- Joins ball nut, lifting ram and two guide blocks inside a tube of 155 mm bore.
- Datum: ram axis; z = 0 at the underside.
- Ball nut: 47 mm body, 74 mm flange; 18 mm lie below its seat at z = 44; six M6 on a 60 mm circle.
- Ram: stands on z = 62, 87 mm bore; eight M6 on a 98 mm circle, 6 mm dowel.
- Guide blocks against y ±44.7: M4 at x ±20.5, z 18 and 44; a 5 mm pin hole at x ∓20.5, z 31.
- End buffers, 25 mm high: two below at x ±61 (M6), four above at x ±64, y ±19.5 (M4). Each must give 14 mm before steel meets.
- Grease for nut and blocks: from -x. The nut's port is in its -x side at z = 56, each block's at x = 0, z = 56.
- Zero of the lift: a 5 mm gauge pin, through the tube from -x at z = 30.
- The ram is closed on top, and breathes through this plate.
- Loads: 2.55 kN of lift, 240 N m of twist, 2.0 kN from any side. If the arm runs unbraked into its swing stop, 32 kN at 53 mm from the axis twist the ram with 1.7 kN m.
- 300 a year.

All the forces meet here, and nut, ram and guides must line up. I mill it from one block of S235, with the nut's bore and the ram's spigot cut in one set-up.

The plan is a 151 mm circle cut to 89.4 mm across the guide faces, which leaves 2 mm to the tube. A 78 mm room, 44 mm deep, takes the nut's flange inside the plate's height and leaves an 18 mm web above it.

The twist pushes each block with 240 / 0.0894 = 2.7 kN, and half the side load can add 1.0 kN on one. A reamed hole in each guide face takes a 5 mm dowel for this, so the M4 screws only clamp.

The dowels don't survive a crash into the swing stop. It pushes each block with 1.7 / 0.0894 = 19 kN, which is 970 MPa on a dowel's 19.6 mm². The block then hangs on its four M4 screws of class 12.9, which shear at about 4 x 8.78 mm² x 730 MPa = 26 kN. The ram slips on the plate too. On its screws' circle the twist is 1.7 / 0.049 = 34.7 kN, and eight M6 with about 16 kN of preload each hold only 8 x 16 x 0.15 = 19.2 kN by friction. The other 15.5 kN is 550 MPa on the 28.3 mm² of the ram's dowel, which gives way until the screws bear on their holes. After such a crash all three dowels, the screws of blocks and ram, and both guides must be renewed, and the plate or the ram too if a dowel hole has gone oval.

The ends are stepped back 11 mm above and below. A 25 mm buffer on a step so stands 14 mm proud. Three drilled ways carry grease from the -x side to nut and blocks.

CAD program (build123d, mm):

```python
"""Nut plate."""

from math import cos, hypot, radians, sin
from typing import NamedTuple
from build123d import *

ZERO_PIN = 5  # gauge pin, which finds each axis's zero in reamed holes
EDGE = 0.5  # lead-in on bores, spigots and shaft ends
PRESS = 0.02  # under size, in holes that keep a dowel or a bearing's ring
RAM_SEAT = 87
RAM_SPIGOT = 6
RAM_SCREW_R = 49
NUT_PLATE_R, NUT_PLATE_H, NUT_ROOM_D, NUT_ROOM_H, NUT_D, NUT_SCREW_R, NUT_TURN = 75.5, 62, 78, 44, 47, 30, 22.5
WING_STEP, LOWER_STEP_X, UPPER_STEP_X, GREASE_Y, GREASE_Z, GREASE_PAST, LIFT_ZERO_Z = 11, 44, 56, 39.3, 56, 3, 30
CARRIER_Y = 68.7
LOWER_BUFFER_X = 61
UPPER_BUFFERS = (128, 39)


class Guide(NamedTuple):
    width: float
    height: float
    length: float
    screw: float
    screw_seat: float
    block_w: float
    block_l: float
    block_top: float
    pattern: tuple


LIFT_GUIDE = Guide(15, 12.5, 458, 4, 7.2, 33, 57, 24, (26, 41))  # size 15, low flanged block
BLOCK_DOWEL_D, BLOCK_DOWEL_L = 5, 12  # one in each lift block, between the two screws of a flange, takes the side load
NUT_PLATE_W = 2 * (CARRIER_Y - LIFT_GUIDE.block_top)
UP = (0, 0, 1)
DOWN = (0, 0, -1)
LEFT = (-1, 0, 0)
BACK = (0, 1, 0)
FRONT = (0, -1, 0)
CUT = Mode.SUBTRACT
HANGING = (Align.CENTER, Align.CENTER, Align.MAX)
PITCH = {3: 0.5, 4: 0.7, 5: 0.8, 6: 1, 8: 1.25, 10: 1.5, 12: 1.75, 14: 1, 16: 2, 20: 1, 36: 1.5}
CLEARANCE = {3: 3.4, 4: 4.5, 5: 5.5, 6: 6.6, 8: 9, 10: 11, 12: 13.5}
COUNTERBORE = {3: 6.5, 4: 8, 5: 9.5, 6: 11, 8: 14}


class Holes(NamedTuple):
    """Like holes in one face. way: the face's normal; head: a counterbore's diameter and depth; sink: a countersink's diameter; fine: a pitch other than the usual one."""

    use: str
    way: tuple
    spots: list
    d: float
    depth: float
    kind: str = "drill"
    blind: bool = False
    head: tuple = (0, 0)
    sink: float = 0
    fine: float = 0

    @property
    def pitch(self):
        return (self.fine or PITCH[self.d]) if self.kind == "tap" else 0

    @property
    def pilot(self):
        return {"tap": round(self.d - self.pitch, 1), "ream": round(self.d - 0.1, 1)}.get(self.kind, self.d)

    @property
    def pilot_depth(self):
        return self.depth + self.blind * {"tap": 2 * self.pitch, "ream": 1}.get(self.kind, 0)


def tapped(use, way, spots, m, depth, blind=True, fine=0):
    return Holes(use, way, spots, m, depth, "tap", blind, fine=fine)


def reamed(use, way, spots, d, depth, blind=True):
    return Holes(use, way, spots, d, depth, "ream", blind)


def clear(use, way, spots, m, depth, head=0, sink=False):
    return Holes(use, way, spots, CLEARANCE[m], depth, head=(COUNTERBORE[m], head) if head else (0, 0), sink=round(2.24 * m + 0.1, 1) * sink)


def table(*holes):
    return {h.use: h for h in holes}


def polar(r, angles, z, x=0, y=0):
    return [(x + r * cos(radians(a)), y + r * sin(radians(a)), z) for a in angles]


def ring(r, count, z, start=0):
    return polar(r, [start + k * 360 / count for k in range(count)], z)


def grid(size, z, x=0, y=0):
    return [(x + i * size[0] / 2, y + j * size[1] / 2, z) for i, j in ((-1, -1), (1, -1), (1, 1), (-1, 1))]


def level(spots, z):
    return [(x, y, z) for x, y, _ in spots]


def facing(spot, way):
    return Location(Plane(spot, z_dir=way))


def drill(*groups):
    for h in groups:
        with Locations(*[facing(spot, h.way) for spot in h.spots]):
            Cylinder(h.d / 2, h.depth, align=HANGING, mode=CUT)
            if h.pilot_depth > h.depth:
                Cylinder(h.pilot / 2, h.pilot_depth, align=HANGING, mode=CUT)
            if h.head[1]:
                Cylinder(h.head[0] / 2, h.head[1], align=HANGING, mode=CUT)
            if h.sink:
                Cone(h.d / 2 - 0.2, h.sink / 2, (h.sink - h.d) / 2 + 0.2, align=HANGING, mode=CUT)


def block(xs, ys, zs, r=0, mode=Mode.ADD):
    """A box between these limits, its upright edges rounded by r."""
    with BuildSketch(Plane.XY.offset(zs[0])) as plan:
        with Locations((sum(xs) / 2, sum(ys) / 2)):
            size = (xs[1] - xs[0], ys[1] - ys[0])
            RectangleRounded(*size, r) if r else Rectangle(*size)
    extrude(plan.sketch, zs[1] - zs[0], mode=mode)


def about(size, middle=0):
    return (middle - size / 2, middle + size / 2)


def disc(d, zs, spots=((0, 0, 0),), mode=Mode.ADD):
    with Locations(*level(spots, zs[1])):
        Cylinder(d / 2, zs[1] - zs[0], align=HANGING, mode=mode)


def lead_in(d, spot, way=UP):
    with Locations(facing(spot, way)):
        Cone(d / 2 - EDGE, d / 2 + EDGE, 2 * EDGE, align=HANGING, mode=CUT)


def outline(corners, plane=Plane.XY):
    """A sketch through corners (u, v) or (u, v, radius)."""
    with BuildSketch(plane) as plan:
        area = sum(a[0] * b[1] - a[1] * b[0] for a, b in zip(corners, [*corners[1:], corners[0]]))
        Polygon(*[c[:2] for c in (corners if area > 0 else corners[::-1])], align=None)
        for u, v, r in (c for c in corners if len(c) > 2):
            fillet(plan.vertices().sort_by_distance((u, v, 0))[0], r)
    return plan.sketch


class Round(NamedTuple):
    """A turned piece: its outside and bore as steps (diameter, from, to) up the axis, and the grooves (floor diameter, from, to) in each."""

    outside: list
    bore: list = []
    grooves: list = []
    edge: float = EDGE
    bore_grooves: list = []


def contour(steps, edge, side=1):
    """The line (radius, z) along these steps, with each proud corner chamfered. side is -1 in a bore."""
    line = []
    for k, (d, z0, z1) in enumerate(steps):
        for z, other, way in ((z0, k - 1, 1), (z1, k + 1, -1)):
            proud = side * (d - steps[other][0]) / 2 if 0 <= other < len(steps) else 2 * edge
            c = min(edge, proud, (z1 - z0) * 0.4) if d else 0
            line += [(d / 2 - side * c, z), (d / 2, z + way * c)][::way] if c > 0 else [(d / 2, z)]
    return [p for k, p in enumerate(line) if k == 0 or hypot(p[0] - line[k - 1][0], p[1] - line[k - 1][1]) > 1e-6]


def spun(corners):
    revolve(outline(corners, Plane.XZ), Axis.Z)


def turn(piece):
    z0, z1 = piece.outside[0][1], piece.outside[-1][2]
    spun(contour(piece.outside, piece.edge) + contour(piece.bore or [(0, z0, z1)], piece.edge, -1)[::-1])
    for d, low, high in piece.grooves:
        wall = next(step[0] for step in piece.outside if step[1] <= low < step[2])
        with BuildSketch(Plane.XY.offset(low)) as groove:
            Circle(wall / 2 + 1)
            Circle(d / 2, mode=CUT)
        extrude(groove.sketch, high - low, mode=CUT)
    for d, *levels in piece.bore_grooves:
        disc(d, levels, mode=CUT)


RAM_PILOT = RAM_SEAT - 0.06
RAM_SCREWS = polar(RAM_SCREW_R, (15, 40, 140, 165, 195, 220, 320, 345), 0)
RAM_DOWEL, NUT_SCREW_ANGLES = [(RAM_SCREW_R, 0, 0)], (0, 45, 135, 180, 225, 315)
BLOCK_SCREWS, UPPER_STEP_Z = grid(LIFT_GUIDE.pattern, 0, NUT_PLATE_H / 2), NUT_PLATE_H - WING_STEP
BLOCK_DOWEL_X = LIFT_GUIDE.pattern[1] / 2
NUT_NIPPLE, BLOCK_NIPPLES = [(-UPPER_STEP_X, 0, GREASE_Z)], [(-UPPER_STEP_X, y, GREASE_Z) for y in about(2 * GREASE_Y)]
NUT_PLATE_HOLES = table(
    clear("ram", DOWN, RAM_SCREWS, 6, NUT_PLATE_H, head=27),
    tapped("ball nut", DOWN, polar(NUT_SCREW_R, [angle + NUT_TURN for angle in NUT_SCREW_ANGLES], NUT_ROOM_H), 6, 15),
    reamed("ram dowel", UP, level(RAM_DOWEL, NUT_PLATE_H), 6 - PRESS, 8),
    Holes("vent", DOWN, polar(34, [NUT_TURN - 90], NUT_ROOM_H), 6.6, NUT_PLATE_H + RAM_SPIGOT - NUT_ROOM_H),
    tapped("lower buffers", DOWN, ring(LOWER_BUFFER_X, 2, WING_STEP), 6, 10),
    tapped("upper buffers", UP, grid(UPPER_BUFFERS, UPPER_STEP_Z), 4, 8),
    tapped("rear block", BACK, [(x, NUT_PLATE_W / 2, z) for z, x, _ in BLOCK_SCREWS], 4, 7),
    tapped("front block", FRONT, [(x, -NUT_PLATE_W / 2, z) for z, x, _ in BLOCK_SCREWS], 4, 7),
    *[reamed(f"{name} block's dowel", way, [(-way[1] * BLOCK_DOWEL_X, way[1] * NUT_PLATE_W / 2, NUT_PLATE_H / 2)], BLOCK_DOWEL_D - PRESS, BLOCK_DOWEL_L / 2) for name, way in (("rear", BACK), ("front", FRONT))],
    Holes("grease way to the nut", LEFT, NUT_NIPPLE, 5, UPPER_STEP_X - NUT_D / 2 + 0.5),
    Holes("grease ways to the blocks", LEFT, BLOCK_NIPPLES, 5, UPPER_STEP_X + GREASE_PAST, blind=True),
    *[Holes(f"{name} block's port", way, [(0, way[1] * NUT_PLATE_W / 2, GREASE_Z)], 2.5, NUT_PLATE_W / 2 - GREASE_Y) for name, way in (("rear", BACK), ("front", FRONT))],
    tapped("grease nipples", LEFT, NUT_NIPPLE + BLOCK_NIPPLES, 6, 7),
    reamed("zero pin", LEFT, [(-NUT_PLATE_R, 0, LIFT_ZERO_Z)], ZERO_PIN, 8),
)


def nut_plan():
    with BuildSketch() as plan:
        Circle(NUT_PLATE_R)
        Rectangle(2 * NUT_PLATE_R + 2, NUT_PLATE_W, mode=Mode.INTERSECT)
    return plan.sketch


with BuildPart() as plate:
    extrude(nut_plan(), NUT_PLATE_H)
    turn(Round([(RAM_PILOT, NUT_PLATE_H - 2, NUT_PLATE_H + RAM_SPIGOT)]))
    for x, zs in ((LOWER_STEP_X, (0, WING_STEP)), (UPPER_STEP_X, (UPPER_STEP_Z, NUT_PLATE_H))):  # the buffers' seats
        for xs in ((x, NUT_PLATE_R + 1), (-NUT_PLATE_R - 1, -x)):
            block(xs, about(NUT_PLATE_W), zs, mode=CUT)
    disc(NUT_ROOM_D, (0, NUT_ROOM_H), mode=CUT)
    disc(NUT_D, (0, NUT_PLATE_H + RAM_SPIGOT), mode=CUT)
    lead_in(NUT_D, (0, 0, NUT_ROOM_H), DOWN)
    drill(*NUT_PLATE_HOLES.values())
    with Locations(*[facing((GREASE_PAST, y, z), LEFT) for _, y, z in BLOCK_NIPPLES]):  # the drill's point
        Cone(0, 2.5, 1.5, align=HANGING, mode=CUT)

result = plate.part
```
